One nut design should serve all three adjusting screws on a stone grinder. The screws are stainless, M16 x 2, turned by hand. Each nut sits in a 12 mm steel plate with a 24 mm reamed hole and two M5 tapped holes, 36 mm apart across it. The thrust can come from either side.

While a screw turns it moves about 250 N. Standing still, the worst is 1,800 N, when someone shoves the head's handle back onto its rest. That rest is the tip of one of the screws, and when it is backed off its thread fills only 22 mm of the nut, measured from the nut's inner end. The thread gets water and some grit and only occasional grease. It should wear before the screw does, and change without disturbing the plate. 36 a year.

Stainless on steel would gall, so the nut is phosphor bronze, softer than the screw and content with little grease. It is turned and tapped in one chucking, which keeps the thread true to the outside.

The body is 24 mm less 0.04 mm, a slip fit in the plate, so a worn nut comes out by hand once the adjusting screw and two M5 screws are removed. A 48 x 6 mm flange takes thrust one way and the screws take it the other. Its 5.5 mm holes are 36 mm apart, with room for the screw heads inside the rim.

The thread runs through all 26 mm, or 13 turns. The screw that forms the rest fills as little as 22 mm of it, or 11 turns. Spread over those turns' 560 mm² or so of flank, 1,800 N is about 3.2 MPa, which leaves plenty for wear. The inner end is chamfered to find the hole.

CAD program (build123d, mm):

```python
"""Lead nut."""

from build123d import *

RUN_FIT = 0.04
LEAD_D = 16
NUT_D, NUT_L, NUT_FLANGE_D, NUT_FLANGE_T, NUT_SCREWS = 24, 20, 48, 6, 36
CLEAR = {4: 4.5, 5: 5.5, 6: 6.6, 8: 9, 10: 11, 12: 13.5}  # ISO 273 clearance holes
LOW = (Align.CENTER, Align.CENTER, Align.MIN)
X = (1, 0, 0)
Y = (0, 1, 0)
Z = (0, 0, 1)
NZ = (0, 0, -1)


def place(origin, z=Z, x=None):
    """A piece's origin, and where its own z and x point."""
    return Location(Plane(origin, x_dir=x or (Y if abs(z[0]) == 1 else X), z_dir=z))


def turned(outline):
    """A body about z from its half section as (diameter, z)."""
    with BuildPart() as piece:
        with BuildSketch(Plane.XZ):
            Polygon(*[(d / 2, z) for d, z in outline], align=None)
        revolve(axis=Axis.Z)
    return piece.part


NUT_HOLES = [((0, s * NUT_SCREWS / 2, NUT_FLANGE_T), NZ, CLEAR[5], NUT_FLANGE_T) for s in (-1, 1)]
NUT_OUTLINE = [(NUT_D - 1, -NUT_L), (NUT_D - RUN_FIT, 0.5 - NUT_L), (NUT_D - RUN_FIT, 0), (NUT_FLANGE_D, 0), (NUT_FLANGE_D, NUT_FLANGE_T)]
part = turned([(LEAD_D, -NUT_L), *NUT_OUTLINE, (LEAD_D, NUT_FLANGE_T)])
holes = NUT_HOLES

with BuildPart() as piece:
    add(part)
    for mouth, way, d, depth in holes:
        with Locations(place(mouth, way, Plane(mouth, z_dir=way).x_dir)):
            Cylinder(d / 2, depth, align=LOW, mode=Mode.SUBTRACT)

result = piece.part
```
